The stock of a foam dart blaster has a core in three lengths between side panels 20 mm apart, and this is the middle one. Take the top of its front seam as datum. The front length has a dovetail tail that reaches 12 mm back into this piece, 14 mm high at its root and 22 mm at its end, centred 39.5 mm down, with its corners rounded to 2 mm. The rear seam is 92 mm back, where the rear length has a socket of the same shape, 0.1 mm larger all round, centred 45.5 mm down. The lower edge lines up with its neighbours at 74 mm down in front and 95 mm behind. Panel screws, 2.9 mm thread-forming, enter from both sides at (11.5, 11), (24.5, 61.5), (75.5, 11) and (74, 73) mm back and down. Someone may lean 30 N on the butt, 107 mm behind the rear seam. Weight matters; 200 a year, kept below 35 °C.

At 200 a year this is a print, in PLA, lying flat. The dovetails then have the same outline in every layer and the bending runs along the layers.

The front has the socket, with 0.1 mm of play, and the rear has the tail. Both slide together sideways, and the panels then keep them from sliding apart. Leaning on the butt puts 30 N × 107 mm = 3.2 N m on the rear seam and 30 N × 199 mm = 6.0 N m on the front one. If the tail's 14 × 20 mm neck took all of it, the stress would be about 5 MPa at the rear and 9 MPa in front, so both joints hold even before the panels help.

The middle of the plate does little, so a window 48 mm long and 33 to 44 mm high takes out about 36 cm³. Its corners are rounded to 6 mm. The screw holes are 2.4 mm and go right through, so one hole takes a screw from each side. Sharp outer tips are rounded to 1.5 mm, as the nozzle would draw them anyway.

The part in OpenSCAD (millimetres):

```openscad
/* Middle core. The top of its front seam is at (-169, -32.5); x runs forward, y runs up, and z = 0 is the middle of the thickness. */

$fn = 96;

CORE = 10;
SCREW_PILOT = 2.4;
STOCK_TOP = [[-52, 12], [-52.5, -15.5, 6], [-135, -43.5, 4], [-166, -32.5, 30], [-345, -32.5]];
STOCK_CORE = [each STOCK_TOP, [-345, -147.5], [-132.5, -97.5, 3], [-125.5, -82], [-27.5, -46.5], [-14, -24]];
CORE_SEAMS = [[-169, -72], [-261, -78]];  // with the height of each dovetail
CORE_WINDOWS = [[[-192, -52, 6], [-240, -52, 6], [-240, -96, 6], [-192, -85, 6]],
                [[-285, -52, 6], [-318, -52, 6], [-318, -112, 6], [-285, -112, 6]]];
STOCK_SCREWS = [[-73.5, -41.5], [-155.5, -52], [-180.5, -43.5], [-139.5, -77.5], [-193.5, -94], [-244.5, -43.5],
                [-307.5, -43.5], [-243, -105.5], [-308, -120.5]];
GAP = 0.1;
TIP = 1.5;

function xy(c) = [c[0], c[1]];
function unit(v) = v / norm(v);

// The arc of radius r that rounds corner p, on the way from a to b.
function arc(a, p, b, r) =
    let (
        u = unit(a - p),
        v = unit(b - p),
        half = acos(u * v) / 2,
        centre = p + unit(u + v) * r / sin(half),
        from = p + u * r / tan(half) - centre,
        start = atan2(from[1], from[0]),
        sweep = -sign(cross(u, v)) * (180 - 2 * half),
        steps = ceil($fn * abs(sweep) / 360)
    )
    [for (i = [0 : steps]) centre + r * [cos(start + sweep * i / steps), sin(start + sweep * i / steps)]];

// A closed outline with its corners rounded.
module outline(corners) {
    n = len(corners);
    polygon([
        for (i = [0 : n - 1])
            let (c = corners[i])
            each len(c) > 2
                ? arc(xy(corners[(i + n - 1) % n]), xy(c), xy(corners[(i + 1) % n]), c[2])
                : [c]
    ]);
}

// All that lies toward the butt from a seam.
module behind(seam) {
    outline([each seam, [-400, -170], [-400, -20]]);
}

module behind_dovetail(k) {
    x = CORE_SEAMS[k][0];
    y = CORE_SEAMS[k][1];
    behind([[x, -25], [x, y + 7, 2], [x - 12, y + 11, 2], [x - 12, y - 11, 2], [x, y - 7, 2], [x, -165]]);
}

module core_profile() {
    difference() {
        intersection() {
            outline(STOCK_CORE);
            offset(delta = -GAP) behind_dovetail(0);
        }
        behind_dovetail(1);
    }
}

module core() {
    linear_extrude(height = 2 * CORE, center = true)
        difference() {
            // With its sharp tips rounded, as a nozzle draws them.
            offset(r = TIP) offset(delta = -TIP) core_profile();

            outline(CORE_WINDOWS[0]);
            for (p = STOCK_SCREWS)
                translate(p) circle(d = SCREW_PILOT);
        }
}

core();
```
